Design the floor of a rover's body, 300 mm long. Two pivot blocks stand over it on a 64 × 160 × 5 mm cross plate at mid-length, held by M5 screws from below at 17 mm fore and aft and 50 and 69 mm to each side. They put 6 N m of bending across the middle. The side panels lean in 10°, and their inner faces are 92.7 mm from the centreline at the floor's underside; each takes two M4 screws, 45 mm fore and aft of centre and 11.5 mm up the slope. Battery and electronics, each up to 88 × 156 mm and centred 80 mm from mid-length, must come out downward on trays, whose M4 screws pass the floor at 27.5 along, 40 across, and at 138 along, 55 across. Sand lies underneath. Two are needed a year.

Both loads must drop out, so the floor is really a frame: 2 mm 5052-H32 sheet with two laser-cut bays of 94 × 160 mm. That leaves 3 mm at each end of the larger load and 2 mm at each side. Between the bays a 66 mm strip remains, just wider than the cross plate that lies on it. The plate does most of the work: 6 N m over 64 × 5 mm is 23 MPa.

Only about 8 mm of flat sheet is left beside each bay, which would be limp by itself. A sill bent up along each long edge stiffens it. The sills are bent through 100°, so they lie flat against the leaning panels, and each holds two M4 clinch nuts. The screws for blocks and trays pass through plain clearance holes, since their threads are in the parts above. Powder coat protects the underside.

CAD program (FreeCAD, mm):

```python
"""Floor."""

import FreeCAD as App
import Part
from FreeCAD import Vector
from math import cos, radians, sin, tan

ROOF_Z = 127
ROOF_W = 126
LEAN = 10
SKIN, SHEET = 1.5, 2
CHASSIS_L, FLOOR_Z = 300, -50
SILL_SCREW_X, SILL_SCREW_DOWN = 45, 168
WALL_SCREWS = (276, 110)
BAY = (94, 160)
BAY_X = 80
TRAY_SCREWS = (55, 80)
BLOCK_Y = 77
BLOCK_BOLTS = [(x, y) for x in (-17, 17) for y in (8, 27)]
CLEAR = {2: 2.4, 2.5: 2.9, 3: 3.4, 4: 4.5, 5: 5.5}
CLINCH_HOLE = {2.5: 4.2, 3: 4.2, 4: 5.4, 5: 6.4}
UP = Vector(0, 0, 1)


def grid(w, h, at=(0, 0)):
    return [(at[0] + i * w / 2, at[1] + j * h / 2) for i in (-1, 1) for j in (-1, 1)]


def polar(r, angle):
    return r * cos(radians(angle)), r * sin(radians(angle))


def pair(span, y=0):
    return [(-span / 2, y), (span / 2, y)]


def flange_holes(fold, points, d, t):
    """Drills through a flange: x runs along it and y up it, from the middle of the line where its bend ends."""
    a, b, angle, length = fold
    along = (b - a).normalize()
    out, turn = along.cross(UP), radians(angle)
    inward = UP * cos(turn) - out * sin(turn)
    rise = out * cos(turn) + UP * sin(turn)
    origin = (a + b) * 0.5 + (UP - inward) * (2 * t)
    return [Part.makeCylinder(d / 2, 3 * t, origin - along * x + rise * y - inward * t, inward) for x, y in points]


def fold_section(fold, t):
    """A flange with its bend, seen from its end a."""
    a, b, angle, length = fold
    out = (b - a).normalize().cross(UP)

    def arc(r, share):
        u, v = polar(r, angle * share - 90)
        return a + out * u + UP * (2 * t + v)

    u, v = polar(length, angle)
    run = out * u + UP * v
    return Part.Face(Part.Wire([
        Part.Arc(arc(2 * t, 0), arc(2 * t, 0.5), arc(2 * t, 1)).toShape(),
        Part.LineSegment(arc(2 * t, 1), arc(2 * t, 1) + run).toShape(),
        Part.LineSegment(arc(2 * t, 1) + run, arc(t, 1) + run).toShape(),
        Part.LineSegment(arc(t, 1) + run, arc(t, 1)).toShape(),
        Part.Arc(arc(t, 1), arc(t, 0.5), arc(t, 0)).toShape(),
        Part.LineSegment(arc(t, 0), arc(2 * t, 0)).toShape(),
    ]))


def flanges(folds, t):
    return [fold_section(fold, t).extrude(fold[1] - fold[0]) for fold in folds]


def setback(angle, t):
    return 2 * t * tan(radians(angle / 2))


def edge_folds(length, half, angle, flange):
    """Flanges along two opposite edges of a sheet."""
    return [
        (Vector(-length / 2, -half, 0), Vector(length / 2, -half, 0), angle, flange),
        (Vector(length / 2, half, 0), Vector(-length / 2, half, 0), angle, flange),
    ]


def on_side(down, inward):
    """y and z of a point that lies down the far side panel and inward of its outer face."""
    lean = radians(LEAN)
    return ROOF_W / 2 + down * sin(lean) - inward * cos(lean), ROOF_Z - down * cos(lean) - inward * sin(lean)


def down_at(z, inward):
    return (on_side(0, inward)[1] - z) / cos(radians(LEAN))


SILL_DOWN = down_at(FLOOR_Z, SKIN)
FLOOR_HALF = on_side(SILL_DOWN, SKIN)[0] - setback(90 + LEAN, SHEET)
FLOOR_FOLDS = edge_folds(CHASSIS_L, FLOOR_HALF, 90 + LEAN, 13.5)
SILL_NUTS = pair(2 * SILL_SCREW_X, SILL_DOWN - SILL_SCREW_DOWN - setback(90 + LEAN, SHEET))
BLOCK_SPOTS = [(x, side * (BLOCK_Y - y)) for side in (-1, 1) for x, y in BLOCK_BOLTS]
TRAY_SPOTS = grid(*WALL_SCREWS) + grid(*TRAY_SCREWS)

floor = Part.makeBox(CHASSIS_L, 2 * FLOOR_HALF, SHEET, Vector(-CHASSIS_L / 2, -FLOOR_HALF, 0))
floor = floor.multiFuse(flanges(FLOOR_FOLDS, SHEET)).removeSplitter()

cuts = []
for x, y in pair(2 * BAY_X):
    bay = Part.makeBox(BAY[0], BAY[1], 3 * SHEET, Vector(x - BAY[0] / 2, y - BAY[1] / 2, -SHEET))
    cuts.append(bay.makeFillet(5, [e for e in bay.Edges if e.BoundBox.ZLength > SHEET]))
for spots, d in ((BLOCK_SPOTS, CLEAR[5]), (TRAY_SPOTS, CLEAR[4])):
    cuts += [Part.makeCylinder(d / 2, 3 * SHEET, Vector(x, y, -SHEET)) for x, y in spots]
for fold in FLOOR_FOLDS:
    cuts += flange_holes(fold, SILL_NUTS, CLINCH_HOLE[4], SHEET)

result = floor.cut(cuts)
Part.show(result)
```
